- Covers the cooling fan of a small motor, lets air in at the end and turns it back along the motor's fins.
- Datum: the end face of the motor housing on the shaft's axis, z away from the motor, in mm.
- Fan: 90 mm diameter, z = 18 to 39; the shaft ends at z = 38.
- Vanes on the motor's end shield fill the air outlet up to a radius of 57, but only 51 from the axis on two opposite sides. They end at z = 7.5.
- Two lugs, 90° from those sides, reach 58 from the axis, each with an M5 thread at z = 9.5.
- A 12 mm test finger must not reach the fan.
- Knocks from passing carts, hosing, up to 40 °C around it.
- Quantity: 4,000 a year.

Sheet steel would need drawing, piercing and paint for this shape. Glass-filled PA6 comes out of the mould finished, does not rust and takes knocks, so I mould the guard with a 2 mm wall.

It is 120 mm across and 47 mm long, with two flats 109 mm apart that follow the cut-back vanes. That leaves about 1 mm round the vanes, and 1.5 mm at the flats, so the air goes through the slots and along the fins. The far end curves inward to the grille.

The grille has eight rows and columns at a pitch of 9.4 mm. Bars 1.5 mm wide leave openings 7.9 mm square, too small for the finger. The bars are 4 mm deep, which makes them stiff although they are thin, and their inner side stays more than 5 mm from the blades. The round rim cuts some of the outer openings, and the grid's four corners fall outside it and stay closed. Two flat screw seats need a slide each in the mould.

CAD program (CadQuery, mm):

```python
"""Fan guard."""

from math import radians, tan
import cadquery as cq

GUARD_Y, GUARD_L, GUARD_R, GUARD_FLAT, GUARD_WALL, GUARD_DRAFT = -166, 47, 60, 54.5, 2, 1
GUARD_KNEE, GUARD_FLAT_KNEE, GUARD_FACE_R, GUARD_BLEND = 28, 31, 45, 14
GRILLE_R, GRILLE_PITCH, GRILLE_CELLS, GRILLE_BAR, GRILLE_T, GRILLE_SUNK = 39.5, 9.4, 8, 1.5, 4, 0.6
GUARD_SCREW_Y = -173.5
GUARD_SEAT = 59.5


def round_boss(d, length, angle, origin, direction=(0, 0, -1)):
    """A drafted round of diameter d at its origin, which narrows along the direction."""
    end_r = d / 2 - length * tan(radians(angle))
    return cq.Workplane(obj=cq.Solid.makeCone(d / 2, end_r, length, cq.Vector(*origin), cq.Vector(*direction)))


def guard_body(wall=0):
    """A round cowl with a flat on each side; with a wall, the room inside it."""
    lean = tan(radians(GUARD_DRAFT))
    end, face = GUARD_L - wall - (0.5 if wall else 0), GUARD_FACE_R - 0.4 * wall
    knee = (GUARD_R - wall - GUARD_KNEE * lean, GUARD_KNEE - 0.35 * wall)
    section = (
        cq.Sketch()
        .polygon([(0, 0), (GUARD_R - wall, 0), knee, (face, end), (0, end), (0, 0)])
        .vertices(cq.selectors.NearestToPointSelector((*knee, 0)))
        .fillet(GUARD_BLEND - wall)
        .reset()
        .vertices(cq.selectors.NearestToPointSelector((face, end, 0)))
        .fillet(3.5 - wall)
        .reset()
    )
    half = [
        (GUARD_FLAT - wall, 0),
        (GUARD_FLAT - wall - GUARD_FLAT_KNEE * lean, GUARD_FLAT_KNEE - 0.3 * wall),
        (face + 0.6, end + 1),
    ]
    plan = (
        cq.Sketch()
        .polygon([*half, *[(-x, z) for x, z in half[::-1]], half[0]])
        .vertices(">>Y[1]")
        .fillet(6 - wall)
        .reset()
    )
    flats = cq.Workplane("XZ").placeSketch(plan).extrude(GUARD_R + 1, both=True)
    return cq.Workplane("XZ").placeSketch(section).revolve(360, (0, 0, 0), (0, 1, 0)).intersect(flats)


def make_fan_guard():
    """z = 0 is the open end, which lies at z = 2 from the brief's datum."""
    screw, face = GUARD_Y - GUARD_SCREW_Y, GUARD_L - GRILLE_SUNK
    cells = (
        cq.Workplane("XY", origin=(0, 0, face))
        .rarray(GRILLE_PITCH, GRILLE_PITCH, GRILLE_CELLS, GRILLE_CELLS)
        .rect(GRILLE_PITCH - GRILLE_BAR, GRILLE_PITCH - GRILLE_BAR)
        .extrude(-GRILLE_T, taper=2)
        .intersect(round_boss(2 * GRILLE_R, GRILLE_T, 2, (0, 0, face)))
    )
    guard = (
        guard_body()
        .cut(guard_body(GUARD_WALL))
        .union(round_boss(2 * GRILLE_R + 2.6, GUARD_L - 1 - (face - GRILLE_T), 2, (0, 0, GUARD_L - 1)))
        .cut(round_boss(2 * GRILLE_R + 1.4, GRILLE_SUNK, 30, (0, 0, GUARD_L)))
        .cut(cells)
    )
    for side in (1, -1):
        seat = (0, side * GUARD_SEAT, screw)
        guard = guard.cut(cq.Workplane("XZ", origin=seat).circle(11.5 / 2).extrude(-side * 2))
        guard = guard.cut(round_boss(5.6, GUARD_WALL + 1, 2, seat, (0, -side, 0)))
    return guard


result = make_fan_guard()
```
